Each bow of a small twin-hulled survey boat needs protection below the main fender, where it meets stones and slipways when the boat, up to 46 kg laden, is beached at walking pace; the fender above takes head-on blows. The stem is a flat plastic face about 40 mm wide over its rounded edges, with a 4 mm wall, and behind it is a post with pilot holes 2.3 mm across and 9 mm deep, on the centre line at 16 and 48 mm above and below mid-height, for 2.9 x 19 mm tapping screws with heads 5.5 mm across and 2.4 mm high. It lives outdoors in sun and water, and 200 are needed a year.

The guard has to take scrapes and spare the plastic behind it, so it is EPDM, which stands sun and water. A constant section suits an extruded profile, cut to 130 mm, so no mould is needed for each length.

The strip is 18 mm wide and 12.5 mm thick. Its outer corners have 8 mm radii, which leave only a narrow flat in front, so stones glance off instead of catching an edge.

Four 3 mm holes match the pilots at 16 and 48 mm from the middle. Each has a 6 mm counterbore, 5 mm deep, which sinks the 2.4 mm head 2.6 mm below the surface. That leaves 7.5 mm of rubber under the head. With the 4 mm wall, the 19 mm screw reaches 7.5 mm into the post and stops short of the pilot's floor.

Counterbores 2.5 mm deep would sink the heads only 0.1 mm: the rubber gives and wears by more than that when the boat is beached, and the steel would then scrape the slipway and pass the blow to the post. The strip's thickness goes with the depth. At 10 mm it would leave only 5 mm of rubber under the heads, and the 19 mm screws would reach 10 mm into the post and strike the floor of the 9 mm pilots.

The part in CadQuery (millimetres):

```python
"""Stem guard. The origin is at mid-height on the stem's face; Z points up, and X out of the stem, so AFT here is the boat's forward."""

import cadquery as cq

STRIP_W, STRIP_T = 18, 12.5  # width and thickness
STEM_GUARD = 130
STEM_SCREWS, STEM_SINK = (-48, -16, 16, 48), 5  # the heads lie 2.6 below the front, clear of the slipway as the rubber gives and wears
AFT = (1, 0, 0)
STARBOARD = (0, 1, 0)

length = STEM_GUARD
screws = STEM_SCREWS

front = cq.Workplane(cq.Plane(origin=(STRIP_T, 0, 0), xDir=STARBOARD, normal=AFT))

strip = (
    cq.Workplane("XY")
    .box(STRIP_T, STRIP_W, length, centered=(False, True, True))
    .edges("|Z and >X")
    .fillet(8)
    .copyWorkplane(front)
    .pushPoints([(0, z) for z in screws])
    .cboreHole(3, 6, STEM_SINK)
)

result = strip
```
